Each front wheel of a robotic mower is 176 mm across and can also move sideways, because its tread is made of rollers, eight in each of two staggered rows, with their axes along the rim. This part is the tread of one roller: it sits on a sleeve 14 mm across and 37 mm long, whose axis lies 71 mm from the wheel's centre, and turns with it between carrier arms 37.8 mm apart and outside a carrier floor 53 mm from the wheel's centre. At worst one roller bears the wheel's whole load of about 100 N while it drives on wet grass, in sun and grit, and 640 are needed a year.

At 640 a year a simple compression mould pays. EPDM stands sun and water.

The outline is an arc of the wheel's own circle: 34 mm across in the middle and about 30 mm at the ends, before their 2 mm rounding. A plain 34 mm cylinder would stand 1.8 mm proud at its ends, and the wheel would thump. The length of 36 mm leaves 0.9 mm to each carrier arm, and the middle clears the carrier's floor by 1 mm.

The bore is 13.6 mm, so the rubber stretches by 0.4 mm over the sleeve and grips it. Four grooves about 1 mm deep run round the barrel. The driving force acts along the roller's axis, so their edges lie across it and bite. The mould parts in a plane through the axis, which releases the grooves, and a core pin forms the bore.

The model, in FreeCAD:

```python
"""Roller. A ribbed barrel whose outline lies on the wheel's circle.
The origin is the roller's middle and z runs along its axis; the wheel's centre lies at x = -71."""

import math
import FreeCAD as App
import Part
from FreeCAD import Vector

WHEEL_R = 88
ROLLER_RING = 71
ROLLER_LENGTH = 36
SLEEVE_D = 14
ROLLER_BORE = SLEEVE_D - 0.4
FILLET_R = 2

half = ROLLER_LENGTH / 2
crest = lambda z: Vector(math.sqrt(WHEEL_R**2 - z * z) - ROLLER_RING, 0, z)

# Rounded ends: the fillet's centre, its middle point and where it meets the crest
fillet_z = half - FILLET_R
fillet_x = math.sqrt((WHEEL_R - FILLET_R)**2 - fillet_z**2) - ROLLER_RING
touch_z = fillet_z * WHEEL_R / (WHEEL_R - FILLET_R)
angle = (math.asin(fillet_z / (WHEEL_R - FILLET_R)) + math.pi / 2) / 2
mid_x = fillet_x + FILLET_R * math.cos(angle)
mid_z = fillet_z + FILLET_R * math.sin(angle)

outline = [Part.Arc(crest(-touch_z), crest(0), crest(touch_z)).toShape(),
           Part.Arc(crest(touch_z), Vector(mid_x, 0, mid_z), Vector(fillet_x, 0, half)).toShape()]
outline += Part.makePolygon([Vector(fillet_x, 0, half),
                             Vector(ROLLER_BORE / 2, 0, half),
                             Vector(ROLLER_BORE / 2, 0, -half),
                             Vector(fillet_x, 0, -half)]).Edges
outline.append(Part.Arc(Vector(fillet_x, 0, -half), Vector(mid_x, 0, -mid_z), crest(-touch_z)).toShape())
profile = Part.Face(Part.Wire(outline))

for k in range(1, 5):
    centre = crest(ROLLER_LENGTH * (k / 5 - 0.5))
    corners = [centre + Vector(1.2 * math.cos(math.radians(a)), 0, 1.2 * math.sin(math.radians(a)))
               for a in range(30, 390, 60)]
    profile = profile.cut(Part.Face(Part.makePolygon(corners + corners[:1])))

result = profile.Faces[0].revolve(Vector(0, 0, 0), Vector(0, 0, 1), 360)
Part.show(result)
```
